A moulded stabiliser paddle has to be fixed to the end of a steel wire on a model helicopter's rotor. This fitting is glued into the paddle and screwed onto the wire. Distances run outward from the paddle's root face.

- Paddle bore: 10 mm deep, tapering from 4.22 to 4.04 mm, then 1.6 mm across to 12 for the wire's end; a 1.8 mm hole in one side of the paddle meets the wide part at 5.5.
- Wire: 1.5 mm, with an M1.4 thread from 6.2 to its end at 11.
- The nearest part on the wire ends 2.7 mm inward of the root face.
- The paddle pulls outward with 45 N at full speed.
- The paddle's angle must be adjustable, then locked.

Yearly need: 6,000, two for each helicopter.

Pull and angle are held by separate features. The outer 3.2 mm is tapped M1.4 and carries the 45 N. The rest is bored 1.55 to slide over the plain wire. An M1.6 cross thread at 5.5 mm, under the paddle's hole, takes a set screw that locks the angle. A 2 mm long screw also stands 0.75 mm out of the insert into that hole, so it pegs the paddle as well.

The body is 4 mm across and 10 mm long, a loose fit that leaves room for glue. Over some 126 mm² the glue sees only 0.36 MPa. The body's end meets the step in the paddle's bore at 10 mm, which sets the depth. The 4.6 mm head, 2 mm long, doesn't bear on the root face: its underside is chamfered to 4 mm, less than the bore's 4.22 mm mouth. It stays 0.7 mm clear of the next part.

Aluminium keeps the weight down so far from the shaft, and holds small threads that a moulded paddle would strip.

The part in CadQuery (millimetres):

```python
"""Paddle insert. The paddle's root face is at z = 0, and outward is -z."""

import cadquery as cq

M1_4, M1_6 = 1.4, 1.6
FLYBAR_D = 1.5
PADDLE_SCREW = 5.5
INSERT_D = 4
INSERT_L = 10
INSERT_HEAD = (4.6, 2)
INSERT_THREAD = 3.2

head_r, head_h = INSERT_HEAD[0] / 2, INSERT_HEAD[1]

PADDLE_INSERT = [
    (0, -INSERT_L),
    (INSERT_D / 2 - 0.2, -INSERT_L),
    (INSERT_D / 2, 0.3 - INSERT_L),
    (INSERT_D / 2, 0),
    (head_r, 0.3),
    (head_r, head_h - 0.3),
    (head_r - 0.3, head_h),
    (0, head_h),
]

body = (
    cq.Workplane("XZ")
    .polyline(PADDLE_INSERT)
    .close()
    .revolve(360, (0, 0), (0, 1))
    .faces(">Z")
    .workplane(origin=(0, 0, head_h))
    .hole(FLYBAR_D + 0.05, head_h + INSERT_L - INSERT_THREAD)
)

# the thread bears the pull, the set screw keeps the paddle's angle
body = body.faces("<Z").workplane(origin=(0, 0, -INSERT_L)).hole(M1_4, INSERT_THREAD)
set_screw = (
    cq.Workplane("XZ")
    .center(0, -PADDLE_SCREW)
    .circle(M1_6 / 2)
    .extrude(INSERT_D, both=True)
)

result = body.cut(set_screw)
```
